Each linear slide leaves the factory with its order number and date written by hand. The buyer takes the label off at installation.

- Writing area at least 30 x 40 mm, for pen or pencil
- Tied on with 0.8 mm cotton twine, through one of the slide's mounting holes
- Must not scratch or stain the black coated surfaces
- Must survive packing and handling without tearing off
- Dry indoor storage
- 2,000 a year

Plain card, 0.3 mm thick, takes pen and pencil and is too soft to mark a coated surface. It is left blank, so one stock serves every order, and a steel-rule die cuts outline and eye in one stroke.

The body is 34 x 52 mm, which covers the writing area with a margin. Its corners are rounded to 3 mm, so they don't catch or fold in packing.

The eye sits in a round tab of 9 mm radius beyond the writing area, so the twine never crosses the text. At 3.5 mm it lets the 0.8 mm twine through easily, even doubled. Above the eye 5.5 mm of card remains, which is what resists a tug on the twine.

CAD program (CadQuery, mm):

```python
"""Tag. About its eye."""

import cadquery as cq

TAG_W, TAG_L, TAG_T, TAG_R, TAG_TAB_R, TAG_EYE_D, TAG_EYE_UP = 34, 52, 0.3, 3, 9, 3.5, 5
TAG_EYE_ASIDE = 4

tab = cq.Workplane("XY").center(0, -TAG_EYE_D / 2).circle(TAG_TAB_R).extrude(TAG_T)
eye = cq.Workplane("XY").circle(TAG_EYE_D / 2).extrude(TAG_T)

tag = (
    cq.Workplane("XY")
    .center(TAG_EYE_ASIDE, -TAG_EYE_UP - TAG_L / 2)
    .rect(TAG_W, TAG_L)
    .extrude(TAG_T)
    .edges("|Z")
    .fillet(TAG_R)
    .union(tab)
    .cut(eye)
)

result = tag
```
